The operator of a band saw slides a guide arm along a bar until it stands close to the stock. A rule on the bar shows how far the arm is from the fixed vise jaw.

Datum: the fixed jaw's face; distances to the left are positive.

- Lies in a groove along the bar's front, 38 mm wide and 3 mm deep. The bar runs from -108 to 422 mm.
- The arm slides over the groove's mouth, so nothing may stand out of it.
- The bar has three 2 mm pin holes at -5, 170 and 345 mm, 7 mm below the groove's middle. The pins' heads are 1.2 mm high.
- Must read from 0 to 400 mm in centimetres and be legible from standing height.
- Coolant, chips and wiping with rags; no load.
- 300 a year.

Depth is the tight limit. With 1.2 mm pin heads in a 3 mm groove, a 1.5 mm strip leaves 0.3 mm under the sliding arm.

The strip is 5052 aluminium, which resists coolant. It is laser-cut, and the marks are engraved in the same set-up, so they are true to the pin holes.

It is 530 mm long, the bar's full length, and 32 mm wide, leaving 3 mm to each side of the groove so that it drops in easily.

There are 41 marks, 10 mm apart, from 0 to 400 mm. Every fifth is 16 mm long and the others 9 mm, so 50 mm steps can be counted at a glance. No figures are engraved; the operator counts from the jaw. Each mark is 0.4 mm wide and 0.3 mm deep. Cut into the metal, it outlasts print.

The pin holes are 2.3 mm for 2 mm pins, which takes up small errors between strip and bar.

The part in CadQuery (millimetres):

```python
"""Scale.

x runs to the right, with the fixed jaw's face at x = 170: a place x is 170 - x from the jaw.
y = 0 is the groove's middle, with y up; z = 0 is the groove's floor, with z toward the operator.
"""

import cadquery as cq

JAW_X = 170
BAR_X0 = -252
BAR_X1 = 278

SCALE_W = 32
SCALE_T = 1.5
TICKS = [(JAW_X - 10 * k, 16 if k % 5 == 0 else 9) for k in range(41)]  # centimetres from the fixed jaw: place, length
TICK_TOP = SCALE_W / 2 - 2
SCALE_PINS = [(x, -7) for x in (-175, 0, 175)]
PIN_HOLE = 2.3

rule = (
    cq.Workplane("XY", origin=((BAR_X0 + BAR_X1) / 2, 0, 0))
    .box(BAR_X1 - BAR_X0, SCALE_W, SCALE_T, centered=(True, True, False))
    .faces(">Z")
    .workplane(origin=(0, 0, SCALE_T))
    .pushPoints(SCALE_PINS)
    .hole(PIN_HOLE)
)

for tick_length in (16, 9):
    places = [(x, TICK_TOP - length / 2) for x, length in TICKS if length == tick_length]
    rule = (
        rule.faces(">Z")
        .workplane(origin=(0, 0, SCALE_T))
        .pushPoints(places)
        .rect(0.4, tick_length)
        .cutBlind(-0.3)
    )

result = rule
```
